Design the rear top surface of a bed towing robot's body; 100 a year. Datum: the swivel axis, x forward, y left, in mm.

- Surrounding cover, inner faces: x = −115.5, y = ±198.5, rear corner radius 68.5.
- Supports, all level and tapped M3: side ledges at (20, ±189) and (−36, ±189); rear rail at (−106, 0) and (−106, ±105); two posts at (62.5, ±45).
- Passing up through this level in front: handle tubes Ø19 at (63, ±94), hangers Ø14 at (43, ±92), and moving lift blocks at x 33 to 78, |y| 136 to 176.
- A control panel, 90 × 146, lies on top, centred at (−55, 81). Its screws are M3 at x −91 and −16, y 13 and 149. Its switches hang down within x −89 to −20, y 19 to 139.
- A 6 mm hand crank enters at (53, 0).
- The hand pendant's recess stands on this part, which is its floor. Its walls are 2 mm sheet, with inner faces at y = ±80 and x = 66; its rear flanges, at x 16.5 to 18.5, reach out to y = ±136.

Supports may be off by 0.3. It is wiped daily.

A flat part at 100 a year suits laser-cut sheet. I use 1.5 mm 5052 aluminium, with tumbled edges and a white powder coat.

The outline follows the cover with a 0.3 mm gap: 396.4 mm wide, with 68.2 mm rear corners. In front, a tongue 166 mm wide runs between the handle tubes to the two posts, and clears the tubes by 1.5 mm. Beside it the sheet is cut back to x = 21, which leaves the lift blocks free. A 36 mm radius in each cut-out's outer corner keeps metal around the front side screw.

Nine 3.8 mm holes take the M3 screws with 0.4 mm of play all round, for the supports' error. The panel's switches drop through a 78 × 125 mm opening. With the same 11 mm margin at the panel's right end as at its left, the opening would end at y = 19 and leave them no gap, so they could catch there. Its right edge is therefore at y = 18, which clears them by 1 mm and leaves 5 mm from it to the centres of the nearest panel holes. Since 1.5 mm holds only three turns of M3 thread, the panel's four holes are 4.2 mm, for clinch nuts. The crank has an 11 mm hole.

The model, in OpenSCAD:

```openscad
// Deck.

$fn = 192;

SIDES = [1, -1];
REAR = -117;
HALF = 200;
SKIN = 1.5;
HOLSTER_T = 2;
SEAM = 0.3;
CORNER_R = 70;
TOWER_X = 15;
RECESS_HALF = 80;
RECESS_X = 66;
PANEL_X = [-100, -10];
PANEL_Y = [8, 154];
COVER_HOLE = 3.8;
REAR_Y = [-105, 0, 105];
DECK_SIDE_SCREWS = [[20, 189], [-36, 189]];
DECK_REAR_X = -106;
PANEL_SCREWS = [for (x = [PANEL_X[0] + 9, PANEL_X[1] - 6], y = [PANEL_Y[0] + 5, PANEL_Y[1] - 5]) [x, y]];
ROD_X = 53;
DECK_POSTS = [for (s = SIDES) [62.5, s * 45]];
CRANK_HOLE = 11;

function unit(v) = v / norm(v);
function xy(c) = [c[0], c[1]];

// Points of the arc that rounds a corner.
function rounded_corner(before, corner, after, r) =
    let (
        a = unit(before - corner),
        b = unit(after - corner),
        half = acos(a * b) / 2,
        centre = corner + unit(a + b) * r / sin(half),
        start = corner + a * r / tan(half) - centre,
        from = atan2(start[1], start[0]),
        sweep = sign(cross(b, a)) * (180 - 2 * half),
        steps = ceil($fn * abs(sweep) / 360)
    )
    [for (i = [0:steps]) centre + r * [cos(from + sweep * i / steps), sin(from + sweep * i / steps)]];

// A face through corners [x, y, radius].
module outline(corners) {
    n = len(corners);
    polygon([
        for (k = [0:n - 1])
            each rounded_corner(xy(corners[(k + n - 1) % n]), xy(corners[k]), xy(corners[(k + 1) % n]), corners[k][2])
    ]);
}

// The left half of an outline, and its mirror image.
function both_sides(corners) = [
    each corners,
    for (k = [len(corners) - 1:-1:0]) [corners[k][0], -corners[k][1], corners[k][2]]
];

function rectangle(u, v, r) = [[u[0], v[0], r], [u[1], v[0], r], [u[1], v[1], r], [u[0], v[1], r]];

module drill(places, d) {
    for (p = places)
        translate(p) circle(d = d);
}

DECK_SCREWS = [
    for (s = SIDES, p = DECK_SIDE_SCREWS) [p[0], s * p[1]],
    for (y = REAR_Y) [DECK_REAR_X, y],
    each DECK_POSTS
];
CLINCH_D = 4.2;

inset = SKIN + SEAM;
inner = RECESS_HALF + HOLSTER_T + 1;
tower = [
    [RECESS_X + 4, inner, 2],
    [TOWER_X + 6, inner, 2],
    [TOWER_X + 6, HALF - 8, 36],
    [58, HALF - 8, 1],
    [58, HALF - inset, 1]
];
hatch = rectangle([PANEL_X[0] + 6, PANEL_X[1] - 6], [PANEL_Y[0] + 10, PANEL_Y[1] - 11], 3);  // its right edge clears the switches by 1

linear_extrude(SKIN)
    difference() {
        outline(both_sides([each tower, [REAR + inset, HALF - inset, CORNER_R - inset]]));
        outline(hatch);
        drill(DECK_SCREWS, COVER_HOLE);
        drill(PANEL_SCREWS, CLINCH_D);
        drill([[ROD_X, 0]], CRANK_HOLE);
    }
```
